This member ties together the two posts of a cement mixer's frame. The posts are 50.8 mm square, with inner faces 869.2 mm apart, and a 31.75 mm square brace lands on the member's top within 158 mm of each post. The drum's rim sweeps a 505 mm radius about an axis 1,063 mm above ground, directly overhead, and needs 25 mm of finger room. An axle bracket grips the member between two plates 50.8 mm apart, flush with the posts' sides; its M8 bolt crosses 824.6 mm from the left post's face and 514 mm above ground, through a welded 12.7 mm tube. Two hands on the locked wheel that tilts the drum twist the member with up to 190 Nm. It lives outdoors in wet cement.

The sweep and the finger room put the top at 1,063 - 505 - 25 = 533 mm. The main load is twist, so a closed section is right: mild steel tube, 38.1 mm high and 50.8 mm wide, with a 2.3 mm wall. Away from the bolt hole, 190 Nm gives 190,000 / (2 x 1,736 mm² x 2.3 mm) = 24 MPa.

The 50.8 mm width matches the posts, so the bracket's plates lie flat across both. The 38.1 mm height puts the bolt at mid-height.

The tube is sawn square to 869.2 mm and drilled across once at 12.8 mm, so that the 12.7 mm spacer slides in for welding. The spacer carries the bolt's clamping force past the thin walls. Its welds are dressed flush, or the bracket's plates wouldn't lie flat. Powder coating follows welding, which protects the seams too.

The model, in CadQuery:

```python
"""Beam. It lies along z, from the left post's face at z = 0; its height runs along x and its width along y, both centred on the origin."""

import cadquery as cq

LEFT, RIGHT = -468, 452  # the posts' centre lines
POST, TUBE_WALL = 50.8, 2.3  # the posts' width, which is also the beam's, and the beam's wall
SPACER_HOLE = 12.8
BEAM_H, BEAM_TOP = 38.1, 533  # the drum's mouth swings over the beam with 25 of room for fingers
BEAM_LOW, BEAM_L = BEAM_TOP - BEAM_H, RIGHT - LEFT - POST
SADDLE_BOLTS = ((RIGHT, 573), (RIGHT - 70, BEAM_LOW + BEAM_H / 2))
w = BEAM_H
h = POST
length = BEAM_L
spacers = [SADDLE_BOLTS[1][0] - LEFT - POST / 2]

bore = (
    cq.Workplane("XY")
    .box(w - 2 * TUBE_WALL, h - 2 * TUBE_WALL, length, centered=(True, True, False))
    .edges("|Z")
    .fillet(TUBE_WALL)
)
spacer_holes = (
    cq.Workplane("XZ")
    .pushPoints([(0, z) for z in spacers])
    .circle(SPACER_HOLE / 2)
    .extrude(h, both=True)
)
tube = (
    cq.Workplane("XY")
    .box(w, h, length, centered=(True, True, False))
    .edges("|Z")
    .fillet(2 * TUBE_WALL)
    .cut(bore)
    .cut(spacer_holes)
)

result = tube
```
